Two switch sleeves have to be held beside the turning flange of a swivel unit. Zero is where the shaft's axis meets the housing's face; x runs along the housing, z across it, and height is off the face.

The sleeves lie along x at z = ±11. Each has a shank of 9.46 mm, 20.5 mm long, and a 10.5 mm head whose shoulder must seat at x = 43. They look at cams between heights 3.9 and 9.9, which come out to x = 19.8. Each sleeve must lock without damage to its thin wall, and come out from the side.

A tool plate sweeps past at height 12.1. An M5 mounting screw must go in and out at x = 28, z = 0, through a 10 mm recess. The face is free to x = 48 and z = ±28. Cylinders lie below it, with an air gallery only 2 mm down along z = -20 and cover threads 2.5 mm down at z = ±26, so drill only within 5 mm of z = 0. Loads are hand forces only. 1,500 a year.

Height is the tight dimension. A block 11.5 mm thick passes 0.6 mm under the tool plate and leaves 1 mm of wall above and below each 9.5 mm seat. The seats lie at mid-thickness, 5.75 mm up, where an 8 mm switch face covers most of the cam's height.

The block runs from x = 24, clear of the cams, to x = 43, where the sleeve shoulders rest. It is 42 mm wide. A 10 mm notch from the front lets the M5 screw past with the holder in place.

Two M2.5 screws at x = 38, z = ±3 hold it. They stand over the solid web between the cylinders, where their threads can go deep. Their heads are sunk below the top.

From each side an M3 thread meets the nearer seat, for a set screw with a soft tip that spares the sleeve. With only hand forces to carry, 6061-T6 is enough. It is milled from flat bar, the seats are reamed, and it is anodised black.

The model, in build123d:

```python
"""Sensor holder. Its origin is where the shaft's axis meets the housing's flange face; height off that face runs toward -Y."""

from collections import namedtuple
from math import radians, tan
from build123d import *

DRILL_POINT = 140
Drilling = namedtuple("Drilling", "d depth thread pitch thread_depth chamfer point", defaults=(0, 0, 0, 0, DRILL_POINT))
MOUNT_X = 28
HOLDER_FROM, HOLDER_TO, HOLDER_T, HOLDER_SLOPE_L, HOLDER_SLOPE_H = 24, 43, 11.5, 7, 2.5
HOLDER_NOSE_R, HOLDER_BLEND_R = 2, 6
HOLDER_W, HOLDER_NOTCH_W, SLEEVE_Z = 42, 10, 11
HOLDER_OUTLINE = [(HOLDER_FROM, HOLDER_W / 2 - HOLDER_SLOPE_H), (HOLDER_FROM + HOLDER_SLOPE_L, HOLDER_W / 2), (HOLDER_TO, HOLDER_W / 2)]
SLEEVES = [(-HOLDER_T / 2, SLEEVE_Z), (-HOLDER_T / 2, -SLEEVE_Z)]
HOLDER_SCREWS = [(38, 3), (38, -3)]
HOLDER_HOLE_D, HOLDER_SINK_D, HOLDER_SINK_DEPTH = 2.9, 5, 2.6
CLAMP_X = 28.5
CLAMP_SPOT_D = 4
CLAMP_SPOT_Z = 19.6
CLAMP_THREAD = Drilling(2.5, 6.2, 3, 0.5, 5.3)
SLEEVE_SEAT_D = 9.5
SLEEVE_SEAT_CHAMFER = 0.2


def point_length(d, point=DRILL_POINT):
    return d / 2 / tan(radians(point / 2))


def on_end(x, places, out):
    """Planes at (y, z) places of a face that looks along X."""
    return [Plane((x, y, z), z_dir=(out, 0, 0)) for y, z in places]


def on_face(y, places):
    """Planes at (x, z) places of a face that looks along Y, away from y = 0."""
    return [Plane((x, y, z), z_dir=(0, y, 0)) for x, z in places]


def turned(profile):
    """A solid of revolution about Z from (diameter, z) corners."""
    with BuildPart() as part:
        with BuildSketch(Plane.XZ):
            with BuildLine():
                Polyline([(d / 2, z) for d, z in profile], close=True)
            make_face()
        revolve(axis=Axis.Z)
    return part.part


def drill(planes, hole):
    """Cuts a Drilling into the part that is being built, down from each plane."""
    mouth = hole.thread or hole.d
    profile = [(0, 0), (mouth + 2 * hole.chamfer, 0)]
    if hole.chamfer:
        profile += [(mouth, -hole.chamfer)]
    if hole.thread:
        profile += [(hole.thread, -hole.thread_depth), (hole.d, -hole.thread_depth)]
    tool = turned(profile + [(hole.d, -hole.depth), (0, -hole.depth - point_length(hole.d, hole.point))])
    with Locations(*planes):
        add(tool, mode=Mode.SUBTRACT)


def sink(planes, d, depth, lead_in=0):
    """Cuts a flat-bottomed bore into the part that is being built, down from each plane."""
    mouth = [(d + 2 * lead_in, 0), (d, -lead_in)] if lead_in else [(d, 0)]
    tool = turned([(0, 0), *mouth, (d, -depth), (0, -depth)])
    with Locations(*planes):
        add(tool, mode=Mode.SUBTRACT)


def clamp_planes(z):
    return [Plane((CLAMP_X, -HOLDER_T / 2, side * z), z_dir=(0, 0, side)) for side in (1, -1)]


def holder_sketch():
    with BuildSketch(Plane.XZ) as outline:
        Polygon(*[(x, -z) for x, z in HOLDER_OUTLINE], *reversed(HOLDER_OUTLINE), align=None)
        fillet(outline.vertices().group_by(Axis.X)[1], HOLDER_BLEND_R)
        fillet(outline.vertices().group_by(Axis.X)[0], HOLDER_NOSE_R)
        # the notch lets a mounting screw pass
        SlotCenterPoint((HOLDER_FROM, 0), (MOUNT_X, 0), HOLDER_NOTCH_W, mode=Mode.SUBTRACT)
    return outline.sketch


with BuildPart() as holder:
    extrude(holder_sketch(), HOLDER_T)
    sink(on_end(HOLDER_TO, SLEEVES, 1), SLEEVE_SEAT_D, HOLDER_TO - HOLDER_FROM, SLEEVE_SEAT_CHAMFER)
    sink(on_face(-HOLDER_T, HOLDER_SCREWS), HOLDER_HOLE_D, HOLDER_T)
    sink(on_face(-HOLDER_T, HOLDER_SCREWS), HOLDER_SINK_D, HOLDER_SINK_DEPTH)
    sink(clamp_planes(HOLDER_W / 2), CLAMP_SPOT_D, HOLDER_W / 2 - CLAMP_SPOT_Z)
    drill(clamp_planes(CLAMP_SPOT_Z), CLAMP_THREAD)

result = holder.part
```
